A small flap covers the tip of a kettle's spout, and this part carries its hinge pin. Use the pin's axis as datum, with x running along the spout's back toward the kettle.

The pin is 1.6 mm thick and must stay loose. The spout offers a flat land parallel to x, 2.3 mm below the axis, reaching to x = 9.5 mm; the part is welded there. The flap's two ears are 8 mm apart inside and swing with a radius of 2.1 mm, and they must clear the spout.

The part is also the flap's stop. Fully open, the flap's tail comes down at about x = 2 mm, 1.2 mm below the axis, and must land on it. The flap weighs a few grams, but it is struck by each pour, in steam. 200,000 a year.

The job is that of a hinge leaf, so I make it from one strip of 304 stainless, 0.8 mm thick and 7 mm wide. That leaves 0.5 mm on each side between the ears. A progressive die notches, bends and curls it, still attached to its carrier at the toe.

The leaf lies on the land out to x = 9 mm, with its long sides and toe free for welding. Near the pin it rises by 0.6 mm into the curl. This lets the pin sit 2.3 mm above the land, so the 2.1 mm ears pass it with 0.2 mm to spare.

The curl has a 1.8 mm bore, which keeps the pin loose. Its inside radius of 0.9 mm is more than the sheet's thickness, so it bends without cracking. The curl's end stops about 1 mm short of the leaf, too narrow a gap for the pin to escape. The rising part of the leaf is where the flap's tail lands.

CAD program (OpenSCAD, mm):

```openscad
// Lug.

$fn = 96;

PIN_D = 1.6;
PIN_HOLE = PIN_D + 0.2;
LUG_T = 0.8;
LUG_W = 7;
LUG_L = 9;
LUG_H = 2.3;  // the leaf rises to its curl, so that the ears clear the spout
LUG_KNEE = 3.5;
CURL_R = PIN_HOLE / 2 + LUG_T;
LUG_RISE = atan2(LUG_H - CURL_R, LUG_KNEE);

// The points of an arc from one angle to another, with both its ends.
function arc(centre, r, from, to) =
    let (steps = ceil(abs(to - from) / 360 * $fn))
    [for (i = [0:steps])
        let (a = from + (to - from) * i / steps)
        centre + r * [cos(a), sin(a)]];

// The points of a course: along the leaf, over the knee and round the curl at radius r.
function course(r) = [
    [LUG_L, CURL_R - LUG_H - r],
    each arc([LUG_KNEE, CURL_R - LUG_H], r, 270, 270 - LUG_RISE),
    each arc([0, 0], r, 270 - LUG_RISE, 0),
    [r, -0.05]
];

// Section of a sheet between two courses.
module strip(outer, inner) {
    near = course(outer);
    far = course(inner);
    polygon(concat(near, [for (i = [len(far) - 1:-1:0]) far[i]]));
}

rotate([90, 0, 0])
    linear_extrude(height = LUG_W, center = true)
        strip(CURL_R, CURL_R - LUG_T);
```
